Water jets and dust must not get behind the front plate of a door-mounted switch (IP66 from the front). Your part seals the plate to a flat, painted sheet-metal door.

All sizes are centred on the switch's shaft. The plate is 64 mm square with 3 mm corner radii. Its back is hollow, so it presses only with a rim 1.8 mm wide along its edge and with a ring round the shaft, 13 mm inside and 16.8 mm outside. Four bosses on a 36 mm square, 7.3 mm in diameter, pass through to the door. They stop the plate when rim and ring are 1.6 mm from the sheet, and the mounting screws run inside them.

A cross-pin on the shaft sweeps a circle of 12.3 mm directly in front of the squeezed part and must not rub on it. Nothing should show past the plate's edge.

The fitter places it by hand, on site. Quantity: 100,000 a year.

The plate always stops 1.6 mm from the door, so the free thickness alone sets the squeeze. I take closed-cell EPDM foam, 2.5 mm thick: (2.5 - 1.6) / 2.5 = 36%. Closed cells keep water from soaking through, and foam yields this far without bowing the plate's narrow rim as solid rubber could.

It is a full sheet, not a frame. A frame as narrow as the rim would be limp and hard to place, while the sheet hangs on the plate's four bosses. Their holes are 8 mm, so about 0.35 mm is free all round and no foam gets caught under a boss.

The outside is 63.3 mm square with 5 mm corner radii. It lies 0.35 mm inside the plate's edge, so when shifted by the play at the bosses it ends about flush, and at least 1 mm of the rim still presses on it.

The 13 mm centre hole clears the pin's sweep. With one thickness and plain holes, a single stroke of a steel-rule die cuts it.

CAD program (OpenSCAD, mm):

```openscad
// Gasket.

$fn = 96;

PLAY = 0.2;
FIXING = 36;
FIXINGS = [for (x = [-1, 1], y = [-1, 1]) [x * FIXING / 2, y * FIXING / 2]];
PIN_ROOM = 13;
FLANGE = 63.5;
FLANGE_R = 5;
GASKET_T = 2.5;
GASKET_HOLE = 8;

module rounded_square(size, r) {
    offset(r = r)
        square(size - 2 * r, center = true);
}

module gasket() {
    linear_extrude(height = GASKET_T)
        difference() {
            rounded_square(FLANGE - PLAY, FLANGE_R);
            circle(d = PIN_ROOM);
            for (p = FIXINGS)
                translate(p)
                    circle(d = GASKET_HOLE);
        }
}

gasket();
```
